- Carries 96 polypropylene wells of a disposable lab plate. Their centres may shift 0.4 mm at most from 25 to 105 °C.
- Datum: centre of the top face. Wells: 12 along X, 8 along Y, 9 mm apart.
- Wells are formed in place through the part. Body: 6.3 mm across. Flange on top: 7.9 across, grooved beneath from 6.3 to 7.3, 0.3 deep, inner corner bevelled 0.2. Collar flush with the underside: 7.2 across, 0.4 high, with three 1.5 mm gaps, the first toward +X.
- Plate adapters take an outline of 124.26 × 83.97 mm.
- A block face lies 9.1 mm below datum; no contact.
- Gripper: 25 N, jaws 20 mm wide, on a flat band at least 4 mm high.
- Caps pull any one well up with 25 N. When caps are pushed on, a rack carries the wells.
- The +X+Y corner must be recognisable by touch.
- 20 g at most; 2 million a year.

Expansion picks the material. The corner wells are 58.7 mm from the centre; over 80 K, polycarbonate moves them 0.32 mm, where polypropylene would move them 0.85 mm. At 2 million a year it is injection moulded, parted at the skirt's lower edge, with 1° of draft.

Each hole gets the counterpart of its well: a bead above, and a pocket with three keys below. Polypropylene does not bond to polycarbonate, so these shapes must hold it.

The wall is 1.4 mm, which leaves 1.0 mm of deck above the pockets. At 2.0 mm the part would pass 20 g.

The frame is 7.2 mm high, 1.9 mm clear of the block. Above a stepped foot it has a 5.0 mm flat band. Gripped at the band's lower end, the skirt sees about 15 MPa. The inside follows the step, to keep the foot's base at 1.4 mm.

A 6.4 mm cut marks the corner. Small holes between the wells save about 0.6 g.

The model, in build123d:

```python
"""Frame."""

from math import radians, tan
from build123d import *

LENGTH = 124.26
WIDTH = 83.97
PITCH, COLUMNS, ROWS = 9, 12, 8
DRAFT = 1
FRAME_H = 7.2
WALL = 1.4  # deck, skirt and foot alike
FOOT_H, STEP = 1.5, 0.6
REBATE_H = 0.7  # the inside follows the step
CORNER_R, EDGE_R = 2.4, 0.4
FOOT_R, ROOT_R = 0.2, 0.3  # the step's outer edge and its root
KEY_CUT = 6.4  # the cut corner at A12
SEAT_D, SMALL_HOLE_D = 6.3, 2.5
INSIDE_CORNER_R, INSIDE_R = 0.8, 0.5  # in the skirt's corners and under the deck
BEAD_D, BEAD_H, BEAD_CHAMFER = 7.3, 0.3, 0.2  # centres the rim, and cores it out to an even 0.3
COLLAR_D, COLLAR_H = 7.2, 0.4  # sunk in the deck's underside, it holds the well down
KEYS, KEY_W = 3, 1.5  # stand in the collar and keep the well from turning or shifting
ABOVE = (Align.CENTER, Align.CENTER, Align.MIN)


def run(height, angle):
    """How far a face that leans by angle moves sideways over height."""
    return height * tan(radians(angle))


def outline(inset, radius, z):
    """The plate's outline with its cut corner, inset from the foot's edge, at height z."""
    with BuildSketch() as plan:
        Rectangle(LENGTH, WIDTH)
        chamfer(plan.vertices().sort_by(Axis((0, 0, 0), (1, 1, 0)))[-1], KEY_CUT)
        offset(amount=-inset)
        fillet(plan.vertices(), radius)
    return Pos(0, 0, z) * plan.sketch


def make_bead(shrunk=1):
    """The ring under a rim, before the hole goes through it. The factor shrunk scales its inner side, and stays at 1 for the frame."""
    hole_r, top_r, hole_z = shrunk * SEAT_D / 2, shrunk * (SEAT_D / 2 + BEAD_CHAMFER), BEAD_H - BEAD_CHAMFER
    with BuildPart() as bead:
        with BuildSketch(Plane.XZ):
            Polygon((0, 0), (BEAD_D / 2, 0), (BEAD_D / 2, BEAD_H), (top_r, BEAD_H), (hole_r, hole_z), (0, hole_z), align=None)
        revolve(axis=Axis.Z)
    return bead.part


def make_seat(shrunk=1):
    """The hole for a well, with the collar's pockets between the keys. The factor shrunk scales its diameters, and stays at 1 for the frame."""
    hole_h = WALL + BEAD_H - BEAD_CHAMFER
    with BuildPart() as seat:
        with BuildSketch(Plane.XY.offset(-WALL)):
            Circle(shrunk * COLLAR_D / 2)
            with PolarLocations(COLLAR_D / 2, KEYS):
                Rectangle(COLLAR_D, KEY_W, mode=Mode.SUBTRACT)
        extrude(amount=COLLAR_H)
        with Locations((0, 0, -WALL)):
            Cone(shrunk * (SEAT_D / 2 + run(hole_h, DRAFT)), shrunk * SEAT_D / 2, hole_h, align=ABOVE)
    return seat.part


def make_frame_outside():
    """The foot, the wall that fingers and grippers hold, and the deck with its beads."""
    bead = make_bead()
    with BuildPart() as outside:
        extrude(outline(0, CORNER_R, -FRAME_H), FOOT_H, taper=DRAFT)
        extrude(outline(STEP, CORNER_R - STEP, FOOT_H - FRAME_H), FRAME_H - FOOT_H, taper=DRAFT)
        ledge = outside.faces().filter_by(Plane.XY).sort_by(Axis.Z)[1]
        fillet(ledge.outer_wire().edges(), FOOT_R)
        fillet(ledge.inner_wires()[0].edges(), ROOT_R)
        fillet(outside.edges().group_by(Axis.Z)[-1], EDGE_R)
        with GridLocations(PITCH, PITCH, COLUMNS, ROWS):
            add(bead)
    return outside.part


def make_frame_hollow():
    """The open underside, a seat for each well, and a small hole between each four."""
    seat = make_seat()
    with BuildPart() as hollow:
        extrude(outline(STEP + WALL, INSIDE_CORNER_R, -FRAME_H), FRAME_H - WALL, taper=DRAFT)
        fillet(hollow.edges().group_by(Axis.Z)[-1], INSIDE_R)
        extrude(outline(WALL, CORNER_R - WALL, -FRAME_H), REBATE_H, taper=DRAFT)
        ledge = hollow.faces().filter_by(Plane.XY).sort_by(Axis.Z)[1]
        fillet(ledge.outer_wire().edges(), ROOT_R)
        with GridLocations(PITCH, PITCH, COLUMNS, ROWS):
            add(seat)
        with Locations((0, 0, -WALL)), GridLocations(PITCH, PITCH, COLUMNS - 1, ROWS - 1):
            Cone(SMALL_HOLE_D / 2 + run(WALL, DRAFT), SMALL_HOLE_D / 2, WALL, align=ABOVE)
    return hollow.part


outside, hollow = make_frame_outside(), make_frame_hollow()
with BuildPart() as frame:
    add(outside)
    add(hollow, mode=Mode.SUBTRACT)

result = frame.part
```
